A football table is levelled by screwing its four feet in and out, which makes 40,000 feet a year. Each foot turns with an M10 x 80 mm hexagon bolt that points up into the leg; the bolt's head is 16 mm across flats and 6.4 mm thick, and its upper face lies 32 mm above the floor. The plate nut under the leg is 42 mm above the floor in the middle setting, and the foot must still be able to go a few millimetres further in. The foot bears up to 620 N downward with 100 N sideways, on hard floors or carpet, and is turned by hand.

The foot is polypropylene, injection moulded round the bolt's head, so the hexagon carries the turning and nothing needs fastening. A 24 mm hub encloses the head, with 4 mm of plastic above it and about 3 mm below.

The top is at 36 mm, which leaves 6 mm for screwing the foot further in. The base is 90 mm across: wide enough to grip by hand, and steady too. A 100 N push at the height of the plate nut tilts with 100 × 0.042 = 4.2 N m, while 620 N on a 45 mm radius resists with 28 N m.

A solid cone would sink and cool slowly, so it is hollow with 3 mm walls. Six thin ribs join the rim to the hub. They stop 2 mm above the floor, so that only the rim bears on it.

CAD program (CadQuery, mm):

```python
"""Foot."""

import math

import cadquery as cq

FOOT_D, FOOT_H, FOOT_RIM, FOOT_HUB_D, FOOT_WALL = 90, 36, 12, 24, 3
STUD_D = 10
STUD_L = 80
STUD_Z = 32


def turned(*points):
    """A solid of revolution about z, from the (radius, height) corners of its section."""
    return cq.Workplane("XZ").polyline(points).close().revolve(360, (0, 0, 0), (0, 1, 0))


def foot_hollow():
    # The room under the foot's cone, parted by six ribs
    r, hub = FOOT_D / 2 - FOOT_WALL, FOOT_HUB_D / 2
    hollow = turned(
        (0, 0),
        (r, 0),
        (r - 0.3, FOOT_RIM - 1.5),
        (hub + 1.5, FOOT_H - 7.5),
        (hub + 0.2, FOOT_H - 7.5),
        (hub, STUD_Z - 9.5),
        (0, STUD_Z - 9.5),
    )
    high = 1.6 / 2
    low = high - FOOT_H * math.tan(math.radians(0.6))
    rib = (
        cq.Workplane("XZ")
        .polyline([(-low, 2), (low, 2), (high, 2 + FOOT_H), (-high, 2 + FOOT_H)])
        .close()
        .extrude(r, both=True)
    )
    for a in (0, 60, 120):
        hollow = hollow.cut(rib.rotate((0, 0, 0), (0, 0, 1), a))
    return hollow


def hexagon(across, height):
    return cq.Workplane("XY").polygon(6, across / math.cos(math.radians(30))).extrude(height)


def make_foot_stud():
    shank = cq.Workplane("XY").circle(STUD_D / 2).extrude(-STUD_L)
    return hexagon(16, 6.4).union(shank)


r, hub = FOOT_D / 2, FOOT_HUB_D / 2
stud_on_foot = make_foot_stud().rotate((0, 0, 0), (1, 0, 0), 180).translate((0, 0, STUD_Z))

result = (
    turned((0, 0), (r, 0), (r - 0.15, FOOT_RIM), (hub + 1, FOOT_H - 4), (hub, FOOT_H), (0, FOOT_H))
    .edges(cq.selectors.NearestToPointSelector((0, 0, FOOT_RIM)))
    .fillet(3)
    .cut(foot_hollow())
    .cut(stud_on_foot)
)
```
